On a water cannon's barrel, an aiming camera has to hang below and a small linear actuator has to sit on top. This part carries both. Datum: the barrel's axis, and the shoulder behind the part.

- Barrel: 84 mm neck in front of a 98 mm shoulder. A screwed-on nozzle, 102 mm across, closes the space 40 mm ahead of the shoulder and can clamp the part.
- Actuator: its flat foot lies 30 mm under its rod, and the rod must run 86 mm above the axis. Two M5 screws, 36 mm apart, 9 mm ahead of the shoulder.
- Camera: in a case 94 mm wide, hung from two flat side plates with M5 screws; you place the screws.
- Actuator force: up to 1 kN along the barrel, both ways.
- Spray and heat.
- 120 a year.

The barrel's shoulder and the nozzle already form a clamp, so a plain block, 40 mm long with an 84.2 mm bore, is held without screws of its own. I mill it from 6061-T6 and anodise it.

The case is 94 mm wide, so the block is too, and the side plates stay flat. That leaves only 4.9 mm of wall beside the bore. The M5 threads therefore sit 28 mm above and below the axis, where the wall is 15.6 mm and a blind hole with 8.5 mm of thread stays closed. Three a side, two above and one below, hold each plate.

The rod height puts the top face 56 mm above the axis, with two M5 threads for the actuator. The bottom matches it, and the corners have 22 mm radii.

At 1 kN the actuator tips the block with 86 N m. Over its 40 mm length the barrel's neck answers with about 2.2 kN at each end.

CAD program (FreeCAD, mm):

```python
"""Camera collar. The barrel's axis is z, with the shoulder at z = 218 and the nozzle at z = 258; y points up, to the actuator."""

import FreeCAD as App
import Part
from FreeCAD import Vector

PITCH = {3: 0.5, 4: 0.7, 5: 0.8, 6: 1, 8: 1.25, 10: 1.5, 12: 1.75, 16: 2}
BARREL_NECK = 84
COLLAR_ENDS = (218, 258)
COLLAR_HALF = 47
COLLAR_TOP = 56
COLLAR_SCREWS, ACTUATOR_SCREWS = [(28, 228), (28, 248), (-28, 238)], [(-18, 227), (18, 227)]


def at(origin, z=(0, 0, 1)):
    return App.Placement(Vector(*origin), App.Rotation(Vector(0, 0, 1), Vector(*z)))


def tapped_room(size, depth):
    core, drilled = round(size - PITCH[size] + 0.01, 1), depth + 2 * PITCH[size]
    tip = Part.makeCone(0, core / 2, 0.3 * core, Vector(0, 0, -drilled - 0.3 * core))
    drill = Part.makeCylinder(core / 2, drilled - depth, Vector(0, 0, -drilled))
    thread = Part.makeCylinder(size / 2, depth + 1, Vector(0, 0, -depth))
    return thread.multiFuse([drill, tip]).removeSplitter()


def tapped(shape, places, size, depth):
    """Blind tapped holes, drilled two pitches deeper than the thread."""
    room = tapped_room(size, depth)
    return shape.cut([room.transformed(place.toMatrix()) for place in places])


def on_both_flanks(points, half):
    return [at((side * half, y, z), (side, 0, 0)) for side in (-1, 1) for y, z in points]


height = COLLAR_ENDS[1] - COLLAR_ENDS[0]
p = Part.makeBox(2 * COLLAR_HALF, 2 * COLLAR_TOP, height, Vector(-COLLAR_HALF, -COLLAR_TOP, COLLAR_ENDS[0]))
p = p.makeFillet(22, [e for e in p.Edges if e.BoundBox.ZLength > height / 2])
p = p.cut(Part.makeCylinder((BARREL_NECK + 0.2) / 2, 50, Vector(0, 0, COLLAR_ENDS[1] - 50 + 5)))
p = tapped(p, on_both_flanks(COLLAR_SCREWS, COLLAR_HALF) + [at((x, COLLAR_TOP, z), (0, 1, 0)) for x, z in ACTUATOR_SCREWS], 5, 8.5)

result = p
Part.show(result)
```
